Two 30 kg batteries stand in line on a vehicle's floor and must be held down by one piece across their tops, released from the front only. Taking the inner face of the steel wall behind them as datum, the batteries fill 13 to 501 mm, and an upright M8 rod with a nut stands at 527 mm. The wall is 12 mm thick, with a slot 46 mm wide and 12 mm high that starts 4 mm below the battery tops; its far side is closed. Terminals 18 mm across stand 60 mm either side of the centre line and must stay well clear. Jolts can throw the batteries upward with their own weight. The machine uses two such clamps, 120 a year.

With one nut allowed, the far end has to hook in. A flat bar does it: its rear end enters the wall slot by 10 mm, 2 mm short of the closed side, and the front end drops over the rod. In the 12 mm slot, though, a bar lying directly on the batteries has its top level with the slot's top, with no play: a battery only 0.5 mm too tall tips the bar over its rear edge, 13 mm from the wall, and lifts the front end by 0.5 x 527 / 13 = 20 mm. So the wall's designer is asked to raise the slot's top by 2 mm, which makes the slot 14 mm high; the steel that closes its far side reaches just as high. That alone would leave the rear battery loose, since the nut pulls 26 mm ahead of the front battery's edge and tips the bar's rear end up through those 2 mm. So a strip of soft sponge rubber (closed-cell EPDM), 488 x 40 x 3 mm, is glued under the bar where it crosses the batteries, starting 23 mm from the bar's rear end. The slot keeps the strip's rear end squeezed by 1 mm, and the nut is tightened until its front end is squeezed as much: it fills the gap, and it gives way to a battery that is a little too tall. Solid rubber won't do: under so wide a bar it can hardly spread sideways, so it stays nearly 3 mm thick and the bar tips as before. The model below is the steel bar alone; the strip is cut from sheet and glued on afterwards.

The bar is 552 x 40 x 8 mm, laser-cut from S355. An upward jolt of 590 N spread over the 527 mm span bends it with 590 x 0.527 / 8 = 39 N m. Its section modulus is 427 mm³, so the stress is about 91 MPa.

At 40 mm wide it leaves 31 mm to each terminal. The 10 mm hole over the M8 rod and the slot's free height below the bar let the front end tip up and off once the nut is gone. Corners are rounded to 3 mm.

The part in OpenSCAD (millimetres):

```openscad
// Battery clamp. x runs forward, with the wall's inner face at -1009; y is from the bar's centre line and z up from its underside.
// A sponge rubber strip, glued on afterwards, holds the bar 2 above the battery tops.

$fn = 96;

REAR_X = -1009;
WALL_T = 12;
CLAMP_X = -482;
CLAMP_W = 40;
CLAMP_T = 8;
CORNER_R = 3;
HOLE_D = 10;
eps = 0.01;

rear_end = REAR_X - WALL_T + 2;
front_end = CLAMP_X + 15;

difference() {
    linear_extrude(CLAMP_T)
        offset(r = CORNER_R)
            offset(delta = -CORNER_R)
                translate([rear_end, -CLAMP_W / 2])
                    square([front_end - rear_end, CLAMP_W]);

    translate([CLAMP_X, 0, -eps])
        cylinder(d = HOLE_D, h = CLAMP_T + 2 * eps);
}
```
